Beside each track of a stair-climbing chair, an inner plate and a side plate stand 60 mm apart, face to face. This part holds them at that distance at twelve places a side, 4,800 a year in all. M6 screws come through both plates and reach 11 to 13 mm into the gap. At eight of the twelve, rectangular tubes 60 mm wide, 20 or 30 mm high, with 2 mm walls, fill the gap and are slid on over the part from the side; their holes can be made to suit. When a nosing bears under one place, the tube there presses on the part with up to 690 N, through its two side walls, close to the plates. At two more places, a solid polyethylene block 59.5 mm wide, which backs the track where it mounts the first step, is slid on in the same way; it can press with as much, but along the part's length.

The post is a distance piece with a thread at each end, so round bar does all of it: the tubes slide on without being turned to an angle, and a lathe faces and taps the ends.

A diameter of 12 mm leaves 3 mm of metal round the M6 thread. In the 20 mm tube, which is 16 mm high inside, it leaves 2 mm above and below. A tube's load enters within 2 mm of the plates, so the post hardly bends there; each end carries 345 N in shear over about 85 mm2, or 4 MPa. The polyethylene block does bend it. Even with all 690 N at the middle of the 60 mm, the moment is 690 x 60 / 4 = 10,350 N mm and the stress 61 MPa, under a quarter of the 275 MPa or so at which 6061-T6 yields. Aluminium 6061-T6 is ample and saves weight over 24 pieces.

The threads are 16 mm deep, enough for the longest screw at 13 mm, with 3 mm more for the tap's lead. The two holes leave 22 mm solid between them. Both ends have a 0.5 mm chamfer, which leads the tubes on.

The model, in OpenSCAD:

```openscad
// Spacer post.

$fn = 96;

rail_w = 60;
post_d = 12;
chamfer = 0.5;

size = 6;
pitch = 1;
depth = 16;

eps = 0.01;

// A turned post with chamfered ends.
module post(d, h, c) {
    rotate_extrude()
        polygon([
            [0, 0],
            [d / 2 - c, 0],
            [d / 2, c],
            [d / 2, h - c],
            [d / 2 - c, h],
            [0, h]
        ]);
}

// A blind tapped hole with its deeper core, to subtract.
module tapped(size, pitch, depth) {
    translate([0, 0, -eps]) {
        cylinder(d = size, h = depth + eps);
        cylinder(d = size - pitch, h = depth + 3 * pitch + eps);
    }
}

difference() {
    post(post_d, rail_w, chamfer);
    tapped(size, pitch, depth);
    translate([0, 0, rail_w])
        mirror([0, 0, 1])
            tapped(size, pitch, depth);
}
```
